The arms of a heavy drone fold down by hand for transport, and each turns on this pin. The fixed side is a fork, 29 mm wide overall, with two cheeks 6.9 mm thick and bored 10 mm. Between them turns a 15 mm wide tongue with a dry-lined bush, also 10 mm in bore. In flight the tongue pulls square to the pin with up to 6.4 kN: the rotors lift with 650 N, 642 mm out, and the joint's faces bear at their top, about 65 mm above the pin. The fork must not be squeezed, or the arm would bind. Both ends can be reached with a spanner, and the pin must come out for repair. It works in rain and spray. The yearly number is 240.

Bending decides this pin, not shear. With 6.4 kN on the tongue, the double shear is only 41 MPa, but the moment between cheeks and tongue is 23 N·m, or about 240 MPa in a 10 mm pin. Ordinary soft stainless would yield, so I turn it from tempered 42CrMo4 and nickel-plate it against rust. The shank is turned to 9.96 mm, and the plating brings it to a running fit.

The shank is 29.2 mm long, 0.2 mm more than the fork. The nut and a large washer tighten against its shoulder, an M6 thread beyond it, so the cheeks stay free.

At the other end is a 16 mm head, 4 mm high, with two flats 13 mm apart. A spanner holds it there while the nut is turned.

The model, in CadQuery:

```python
"""Hinge pin. Origin under the head; the shank comes to f7 with its plating."""

import cadquery as cq

FOLD_PIN = 10
FORK_W = 29
PIN_HEAD = (16, 4)
PIN_FLATS = 13

r, grip, (head, high) = FOLD_PIN / 2 - 0.02, FORK_W + 0.2, PIN_HEAD
pin = (
    cq.Workplane("XZ")
    .polyline([
        (0, high),
        (head / 2 - 1, high),
        (head / 2, high - 1),
        (head / 2, 0),
        (r, 0),
        (r, -grip),
        (2.3, -grip),
        (2.3, -grip - 1.6),
        (3, -grip - 1.6),
        (3, -grip - 10.3),
        (2.3, -grip - 11),
        (0, -grip - 11),
    ])
    .close()
    .revolve(360, (0, 0, 0), (0, 1, 0))
)

# spanner flats
flats = (
    cq.Workplane("XY")
    .rarray(PIN_FLATS + head, 1, 2, 1)
    .rect(head, 2 * head)
    .extrude(high)
)

result = pin.cut(flats)
```
